An enclosed 24 V supply, 99 x 30 x 97 mm and 0.3 kg, must hang with its underside at z 25.5 in a plate washer, clear of any leak on the floor. Its holder also has to keep the mains wires behind it away from the circuit boards on the left, with earthed metal. Datum: x from the centre line, y back from the front edge, z up from the bench. The supply's back is at y 312, with M3 threads at x 112 and 167, z 77.5. Its terminals face forward at its right end, x 186, and three mains wires of 2.4 mm go from there to the rear. The floor, of earthed galvanised steel, is at z 13.5, with holes at x 112 and 167, y 303. The rear panel's inner face is at y 360.4, and its foot reaches z 15. The housing's side is at about x 218, and a ledge on it, at z 58 to 61, reaches in to x 200. Quantity: 1,500 a year.

Holding the supply takes only an upright plate, and the same sheet can form the earthed screen. I use 1.5 mm galvanised steel, earthed through the floor it is screwed to.

The foot folds forward under the supply, where two pressed-in M4 nuts take screws from below. The upright runs to z 122 and holds the supply by two screws from behind, with 10.5 mm of air between the foot and the supply.

At the left the sheet folds back at x 96 and runs to within 1 mm of the rear panel. This partition starts at z 18.5, over the panel's foot, and closes the mains space toward the boards.

At the right a wing reaches x 206, beside the terminals. The three wires pass an 8 mm grommet hole in it at z 93, so they are guided and can be tied behind it. The wing begins at z 78, which leaves the space below it open.

CAD program (OpenSCAD, mm):

```openscad
// Supply bracket. Its earthed steel stands between the mains wiring behind it and the boards on the left; the top and the right side stay open.

$fn = 96;
eps = 0.1;

BASE_Z = 12;
SHEET = 1.5;
FLOOR = BASE_Z + SHEET;
CLEAR_3 = 3.4;
CLINCH_HOLE_4 = 5.4;
FOOT_W = 19;
FOOT_NUT = 10.5;  // a bracket's foot, and where its nuts sit, from the far face of the upright
PANEL_Y = 361.9;
SMALL_GROMMET = 8;
SUPPLY_Y = 297;
SUPPLY_Z = FLOOR + 12;
SUPPLY = [99, 30, 97];
SUPPLY_BRACKET_X = [102, 186];
SUPPLY_HOLES = [112, 167];
SUPPLY_HOLE_Z = SUPPLY_Z + 52;
SUPPLY_TERMINALS = [77, 67.5, 58, 48.5, 39];  // L, N, earth, minus, plus; heights above the supply's underside; their screws face the front
PARTITION_X = 96;
PARTITION_Z = [FLOOR + 5, 122];  // the bracket folds back between the mains wiring and the boards
WING = [206, 78];  // the bracket's wing: its end and underside
MAINS_GROMMET = [196, SUPPLY_Z + SUPPLY_TERMINALS[1]];  // x, z where the mains wires pass it

PANEL_IN = PANEL_Y - SHEET;
SUPPLY_BRACKET_Y = SUPPLY_Y + SUPPLY[1] / 2 + SHEET;

WING_R = 4;
PARTITION_R = 3;

y = SUPPLY_BRACKET_Y;
x0 = SUPPLY_BRACKET_X[0];
x1 = SUPPLY_BRACKET_X[1];
low = PARTITION_Z[0];
top = PARTITION_Z[1];
end = WING[0];
under = WING[1];

function arc(c, r, from, to, n = 24) =
    [for (i = [0:n]) let (a = from + (to - from) * i / n) c + r * [cos(a), sin(a)]];

// Section of a sheet folded square: its outer faces lie on the axes, and the bend has an inner radius of t.
module strip(a, b, t) {
    polygon(concat(
        [[a, 0], [a, t]],
        arc([2 * t, 2 * t], t, 270, 180),
        [[t, b], [0, b]],
        arc([2 * t, 2 * t], 2 * t, 180, 270)
    ));
}

// The foot and the upright.
module upright() {
    translate([x0, y, FLOOR])
        rotate([90, 0, 90])
            linear_extrude(x1 - x0)
                mirror([1, 0])
                    strip(FOOT_W, top - FLOOR, SHEET);
}

// The sheet folded back on the left, with the corners of its far end rounded.
module partition() {
    back = PANEL_IN - 1;
    front = y - SHEET;
    intersection() {
        translate([PARTITION_X, front, low - eps])
            linear_extrude(top - low + 2 * eps)
                strip(x0 - PARTITION_X + eps, back - front, SHEET);
        translate([PARTITION_X - 1, 0, 0])
            rotate([90, 0, 90])
                linear_extrude(x0 - PARTITION_X + 2)
                    hull() {
                        translate([front - 1, low])
                            square([1, top - low]);
                        for (z = [low + PARTITION_R, top - PARTITION_R])
                            translate([back - PARTITION_R, z])
                                circle(PARTITION_R);
                    }
    }
}

module wing() {
    translate([0, y, 0])
        rotate([90, 0, 0])
            linear_extrude(SHEET)
                hull() {
                    translate([x1 - eps, under])
                        square([1, top - under]);
                    for (z = [under + WING_R, top - WING_R])
                        translate([end - WING_R, z])
                            circle(WING_R);
                }
}

// A hole through the upright or the wing.
module bore_front(x, z, d) {
    translate([x, y + eps, z])
        rotate([90, 0, 0])
            cylinder(d = d, h = SHEET + 2 * eps);
}

difference() {
    union() {
        upright();
        partition();
        wing();
    }
    bore_front(MAINS_GROMMET[0], MAINS_GROMMET[1], SMALL_GROMMET);
    for (x = SUPPLY_HOLES) {
        bore_front(x, SUPPLY_HOLE_Z, CLEAR_3);
        translate([x, y - FOOT_NUT, FLOOR - eps])
            cylinder(d = CLINCH_HOLE_4, h = SHEET + 2 * eps);
    }
}
```
